Linemen connect a 200 A fuse cutout with whatever jumper they have, and some come without a cable lug. A loose plate must then press the bare conductor against the cutout's terminal.

- Terminal: a flat copper lug, 30 mm wide and 4 mm thick. Measured from its free end, it is flat for 68 mm and then bends away.
- Two M8 bolts pass through plate and lug on the centre line, 15 and 45 mm from that end. Their heads, 13 mm across flats, bear on the plate.
- Conductor: 50 mm² stranded copper, about 9 mm across, laid between the bolts.
- The bolts are 30 mm long. With a conductor in place, the plate may use up 6 mm of that.
- The plate stays outdoors for decades, pressed against copper.
- Each cutout has two terminals, so 4,800 plates are needed a year.

A flat plate with two holes does this, as the bolts pull it down on both sides of the conductor.

It can't take their full pull, though. The conductor bears midway, 15 mm from each bolt, and a section 30 mm wide and 4 mm thick has a modulus of 80 mm³. Half-hard copper, which yields at about 180 MPa, then starts to bend for good at 80 × 180 / 15 = 960 N per bolt. An M8 bolt at its usual 15 N·m pulls about 9 kN, which would bow both the plate and the lug. So the fitting instructions limit the bolts to 1.5 N·m on a bare conductor, where each pulls about 0.9 kN and the plate presses with about 1.8 kN without bowing for good, and have them tightened to that again once the strands have settled. A comment in the model below repeats this.

It is copper, like the lug and the jumper. Plain steel or aluminium in wet contact with them would set up a corrosion couple. Tin keeps the pressed faces from tarnishing.

The thickness is 4 mm, the same as the lug, so both can be cut from one sheet. Plate, 9 mm conductor, lug, washers and nut then add up to about 27 mm, and a 30 mm bolt still shows through its nut.

The plate is 30 mm wide, so it covers the lug and grips the conductor across its full width. At 66 mm long it starts flush with the lug's end and stops 2 mm short of the bend, where the lug no longer backs it. The holes are 9 mm, for M8 bolts with some play, and the corners are rounded at 2 mm.

Laser cutting makes the whole shape in one step. Tumbling then takes off the burrs, which could nick the strands.

The model, in build123d:

```python
"""Clamp plate."""

from build123d import *

CLEAR = {4: 4.5, 6: 6.6, 8: 9}  # ISO 273, medium
STRAP_T, STRAP_W = 4, 30
LUG_TOP = 84
LUG_END = 15
LUG_PITCH = 30
LUG_Z = [LUG_TOP - LUG_END - i * LUG_PITCH for i in (0, 1)]
PLATE_L = 66

# Fitting: on a bare conductor, tighten the bolts to 1.5 Nm only, and again once the strands have settled
with BuildPart() as plate:
    with BuildSketch():
        RectangleRounded(STRAP_W, PLATE_L, 2, align=(Align.CENTER, Align.MAX))
        with Locations([(0, z - LUG_TOP) for z in LUG_Z]):
            Circle(CLEAR[8] / 2, mode=Mode.SUBTRACT)
    extrude(amount=STRAP_T)

result = plate.part
```
